Yearly need: 12. The piece closes the outer end of a swinging lever's hub on a tracked robot, and keeps the hub on its shaft.

Datum is the hub's outer face, which is flush with the plate around it. The 15 mm shaft ends 0.5 mm below that face and has an M5 thread, 12 deep, in its end. Two keyways, open at the face, reach 9.8 mm from the axis; their loose keys must not creep out. Four countersunk M4 screws lie flush in the plate on a radius of 18 mm, with heads 9 mm across, and should be covered.

Side loads on the lever reach about 100 N outward. This is the widest point of the robot and it scrapes along walls, so nothing may stand out more than 7 mm, screw head included.

One disc can do all three jobs: hold the hub, shut in the keys and cover the screws. The screw heads reach 18 + 4.5 = 22.5 mm from the axis, so the disc is 46 mm across.

It is turned from 6061-T6. The back is flat and bears on the hub. Because the shaft ends 0.5 mm lower, the M5 screw draws the hub home instead of bottoming on the shaft.

The front slopes from 3 mm thick at the middle to 0.8 mm at the rim, so walls slide off it. A flat 14 mm across carries the 9.5 mm button head. With that head, 2.75 high, the whole stands out 5.75 mm. The centre hole is 5.5 mm, and an M5 × 12 screw gets 8.5 mm of thread in the shaft, ample for 100 N.

The part in build123d (millimetres):

```python
"""Hub cap."""

from build123d import *

HUB_D = 46
CLEAR = {2.2: 2.6, 2.9: 3.4, 3: 3.4, 4: 4.5, 5: 5.5}  # clearance hole of each screw


def corners(profile):
    """The (diameter, z) corners of a turned outline; a third number chamfers its corner."""
    points = []
    for before, (d, z, *size), after in zip(profile[-1:] + profile, profile, profile[1:] + profile[:1]):
        here = Vector(d / 2, z)
        cut = [here + (Vector(n[0] / 2, n[1]) - here).normalized() * size[0] for n in (before, after)] if size else [here]
        points += [(round(2 * p.X, 4), round(p.Y, 4)) for p in cut]
    return points


def turned(profile, mode=Mode.ADD):
    with BuildSketch(Plane.XZ) as section:
        Polygon(*[(d / 2, z) for d, z in corners(profile)], align=None)
    revolve(section.sketch, Axis.Z, mode=mode)


HUB_CAP_T = 3
HUB_CAP = [(CLEAR[5], 0), (HUB_D, 0), (HUB_D, 0.8), (14, HUB_CAP_T), (CLEAR[5], HUB_CAP_T)]

with BuildPart() as cap:
    turned(HUB_CAP)

result = cap.part
```
